Please design the spacer that keeps the end of a transformer's outer winding away from the cheek beside it.

It sits on an insulating barrier 1.5 mm thick, whose outside is 73 × 140 mm with 20.5 mm corners. The outer winding, 97 × 166 mm with 39 mm corners, butts against it, and a tape wrap covers both. The inner winding, under the barrier, stops as far from the cheek as yours does. Between the two windings, round the barrier's end, the surface path must be at least 12.6 mm. Every extra millimetre is lost to copper.

A taped lead of 11 mm diameter leaves the winding lengthwise through your part, centred 15 mm to one side and 76.5 mm above the coil's axis.

Winding heat reaches 140 °C; varnish soaks everything. Four per transformer, 6,000 a year.

The surface path is twice the spacer's length plus the barrier's 1.5 mm. For 12.6 mm that needs 5.55 mm, so I make it 6 mm, which gives 13.5 mm.

Narrow aramid strip is wound on together with the winding, until it is level with the copper. It stands the heat, takes up varnish and needs no tool. It follows the barrier inside and the winding outside, so the tape wrap runs over a level surface and the end turns have a solid wall to lean on.

The strip is cut back where the lead passes. The gap is 12 mm wide, 0.5 mm clear each side of the taping. It stops 0.7 mm above the barrier, so a layer of aramid still lies under the lead.

The part in CadQuery (millimetres):

```python
"""Outer margin."""

import cadquery as cq

SLOT_X = 15
SLOT_W = 12
OVER_BARRIER = (73, 140, 20.5)
OVER_SECONDARY = (97, 166, 39)
MARGIN = 6  # 13.5 mm of creepage round the barrier's end
LAGGING = 0.7


def layer(inside, outside, length):
    """One layer of a coil, about z; y is up in the product."""
    outer = cq.Workplane("XY").box(outside[0], outside[1], length).edges("|Z").fillet(outside[2])
    inner = cq.Workplane("XY").box(inside[0], inside[1], length).edges("|Z").fillet(inside[2])
    return outer.cut(inner)


inside = OVER_BARRIER
outside = OVER_SECONDARY

slot = (
    cq.Workplane("XY")
    .box(SLOT_W, outside[1] - inside[1] - 2 * LAGGING, MARGIN)
    .translate((SLOT_X, outside[1] / 2, 0))
)
spacer = layer(inside, outside, MARGIN).cut(slot)

result = spacer
```
